A sealed ball bearing, 17 x 30 x 7 mm, sits flush in the face of a carrier plate at a robot's wrist, and its pocket's mouth widens to 31 mm. Dirt and wiping water should be kept from that mouth by a part which turns with the shaft. The shaft steps from 20 mm down to 17 mm at 2 mm in front of the plate, and the part fills the space between this step and the bearing's inner ring, which is 21.2 mm across outside. It must not touch the plate or the outer ring. In some places a clamp turns with the shaft 7 mm from the plate. Each robot has four such places, 600 in a year.

Touching only the inner ring is the whole task, and a stepped disc does it. A 21 mm boss, 0.5 mm high, bears on the ring and stays inside its 21.2 mm land. It holds the rest of the disc 0.5 mm off the plate, so nothing rubs.

The disc is 32 mm across and overlaps the 31 mm mouth all round. With 1.5 mm of disc and 0.5 mm of boss it fills the 2 mm up to the shaft's step, which pins it endwise without a screw or glue. The bore is 17.1 mm, a loose fit on the shaft. The clamp's face stays 5 mm away.

It carries little load, so aluminium 6061-T6 is enough, anodised against the cleaner. The boss is turned first and the disc parted off from bar.

The part in OpenSCAD (millimetres):

```openscad
// Wrist shield. Turns with the shaft; its boss bears on the inner ring. The shaft's step lies on z = 0, the plate's face on z = 2.

$fn = 96;

EDGE = 0.3;
RING_PLAY = 0.1;
WRIST_BEARING = [17, 30, 7, 21.2];
WRIST_SHIELD_D = 32;
WRIST_SHIELD_T = 1.5;
WRIST_SHIELD_BOSS_D = 21;
WRIST_SHIELD_BOSS = 0.5;

// A round piece about z, its half section through [diameter, z].
module turned(points) {
    rotate_extrude()
        polygon([for (p = points) [p[0] / 2, p[1]]]);
}

bore = WRIST_BEARING[0] + RING_PLAY;
top = WRIST_SHIELD_T + WRIST_SHIELD_BOSS;

turned([
    [bore, 0],
    [WRIST_SHIELD_D, 0],
    [WRIST_SHIELD_D, WRIST_SHIELD_T - EDGE],
    [WRIST_SHIELD_D - 2 * EDGE, WRIST_SHIELD_T],
    [WRIST_SHIELD_BOSS_D, WRIST_SHIELD_T],
    [WRIST_SHIELD_BOSS_D, top],
    [bore, top]
]);
```
